Eight small electromagnets stand in a ring under a common 2 mm steel plate, and their flux comes back through one central post to the steel carrier below. At most four act in the same sense at once, each with a core 4 mm across and bored 1.6. The carrier has a 5.0 mm hole through a hub 6 mm high; the plate has a 7.0 mm hole, its upper face lies 17 mm above the hub's top, and it must lift off for repairs. The inside is dry; 300 are wanted a year.

Four cores have 4 × 10.6 = 42 mm² of steel, so the post should offer about as much. At 6.96 diameter it has 38 mm², close to the most that the plate's hole allows. It is turned from 11SMnPb30, which cuts cleanly, annealed to soften it magnetically, then nickel plated.

The two ends need different fits. The foot is 5.03 in the 5.0 hole, a press fit that leaves no air gap and holds the post upright. It is 5.8 long, so it stops 0.2 short of the hub's underside and cannot stand proud there. The upper end has 0.04 of play in the plate: enough to slide, and small as a magnetic gap.

The post's shoulder sits on the hub, and from there it is 17 long, flush with the plate's top, so nearly the full plate thickness passes flux. Both ends have 0.3 chamfers for entry.

The model, in build123d:

```python
"""Return post."""

from build123d import *

LEAD_IN = 0.3  # chamfer where one piece enters another
DECK_Z = 8
LID_T = 2
LID_Z = DECK_Z + LID_T
PIVOT_Z = 14.2
LUG_L = 3.6
CARRIER_H = PIVOT_Z + LUG_L / 2 - LID_Z
POST_D = 6.96
POST_FOOT_D = 5.03
POST_FOOT_L = 5.8
PILLAR_L = 23
YOKE_Z = DECK_Z + PILLAR_L
YOKE_T = 2
YOKE_TOP = YOKE_Z + YOKE_T
POST_L = YOKE_TOP - LID_Z - CARRIER_H
ON_BASE = (Align.CENTER, Align.CENTER, Align.MIN)
HANGING = (Align.CENTER, Align.CENTER, Align.MAX)


def rim(part, z):
    """The outer edge of a round piece at that height."""
    return part.edges().filter_by(GeomType.CIRCLE).filter_by_position(Axis.Z, z - 0.001, z + 0.001).sort_by(SortBy.RADIUS)[-1]


with BuildPart() as post:
    Cylinder(POST_D / 2, POST_L, align=ON_BASE)
    Cylinder(POST_FOOT_D / 2, POST_FOOT_L, align=HANGING)
    chamfer([rim(post, POST_L), rim(post, -POST_FOOT_L)], LEAD_IN)

result = post.part
```
